- Takes 125 A continuous from a meter socket's lower jaw to a bus bar that lies further back. Full copper sections should stay below 3.5 A/mm².
- Datum: the jaw's M5 screw axis and the jaw's rear face.
- The jaw is 15 mm wide and 20 mm long. An insulating block lies 4 mm behind it, and the screw clamps whatever fills that gap onto a steel bush, on which the block has 0.25 mm of play from front to back.
- Walls on the block flank the gap, about 15.5 mm apart. The block's lower edge is 12 mm below the axis, and its front corner is rounded to 1.5 mm.
- The bus bar's flat top face is 18 mm below the axis and runs from 10 to 32 mm behind the jaw. It has two 4.5 mm holes in line with the axis, 15.75 and 26.25 mm behind the jaw, for M4 screws driven from below.
- The bar's far end is a breaker stab, so this part must not let it swing.
- 40,000 a year.

The current has to turn from the jaw's plane to one at right angles, past the edge of the block. One bend in 4 mm copper does it, and 4 mm is also the gap under the jaw.

- **Seat:** 15.2 x 19 mm. Between walls 15.5 mm apart it has about 0.3 mm of play, so the strap can turn less than 1° either way.
- **Leg:** 12 mm wide, carrying 125 / (12 x 4) = 2.6 A/mm². Beside the seat's 5.5 mm screw hole it is 125 / (9.7 x 4) = 3.2 A/mm².
- **Bend:** the inside radius is 4 mm, one thickness. The leg then passes 2 mm below the block's edge. The bend starts 10 mm below the axis, but the edge's rounding only 12 - 1.5 = 10.5 mm below it, so the two overlap by √(0.5² + 2.5²) + 1.5 - 4 = 0.05 mm. The block's 0.25 mm of play takes that up; without play, the largest inside radius would be 3.5 mm.
- **Pad:** 24 x 22 mm, as deep as the bar, for a broad contact face. It is tapped with two M4 threads of 5.7 turns each, so no nuts have to be held behind it. Two screws also stop the bar pivoting.

A progressive die blanks, taps and bends the strap. Tin then keeps the contact faces from oxidising.

The part in OpenSCAD (millimetres):

```openscad
// Load strap. The origin is the brief's datum, with y up and z toward the front.

$fn = 96;

CLEAR_5 = 5.5;
CORNER = 1.5;
JAW_L = 20;
BLOCK_BACK = 58;
DECK = 16;
TANG_T = 4;
JAW_BASE = BLOCK_BACK + DECK + TANG_T;
STRAP_T = TANG_T;
STRAP_W = 12;
STRAP_PAD_W = 24;
STRAP_DROP = 18;
STRAP_SEAT = [15.2, 19];  // behind the jaw, keyed between the block's walls
BAR_W = 22;
BAR_FRONT = 68;
BAR_SCREW_DEPTHS = [for (d = [-5.25, 5.25]) BAR_FRONT - BAR_W / 2 + d];

y = STRAP_T / 2 - STRAP_DROP;
pad = BAR_FRONT - BAR_W / 2 - JAW_BASE;
eps = 0.01;

function arc(c, r, from, to, steps = 24) =
    [for (i = [0 : steps])
        let (a = from + (to - from) * i / steps)
        c + r * [cos(a), sin(a)]];

module rounded_rectangle(size, r) {
    offset(r = r)
        square([size[0] - 2 * r, size[1] - 2 * r], center = true);
}

// A strip bent toward the back at its lower end, its width along x; radius is inside the bend.
module strip(width, t, radius) {
    c = [y + t / 2 + radius, -t - radius];
    rotate([90, 0, 90])
        linear_extrude(height = width, center = true)
            polygon(concat(
                [[JAW_L / 2, 0]],
                arc(c, radius + t, 90, 180),
                [[y - t / 2, pad], [y + t / 2, pad]],
                arc(c, radius, 180, 90),
                [[JAW_L / 2, -t]]
            ));
}

difference() {
    union() {
        strip(STRAP_W, STRAP_T, STRAP_T);

        // pad
        translate([0, y, pad])
            rotate([90, 0, 0])
                linear_extrude(height = STRAP_T, center = true)
                    rounded_rectangle([STRAP_PAD_W, BAR_W], CORNER);

        // seat
        translate([0, JAW_L / 2 - STRAP_SEAT[1] / 2, -STRAP_T])
            linear_extrude(height = STRAP_T)
                rounded_rectangle(STRAP_SEAT, CORNER);
    }

    translate([0, 0, -STRAP_T - eps])
        cylinder(h = STRAP_T + 2 * eps, d = CLEAR_5);

    for (d = BAR_SCREW_DEPTHS)
        translate([0, y, d - JAW_BASE])
            rotate([90, 0, 0])
                cylinder(h = STRAP_T + 2 * eps, r = 4 / 2, center = true);
}
```
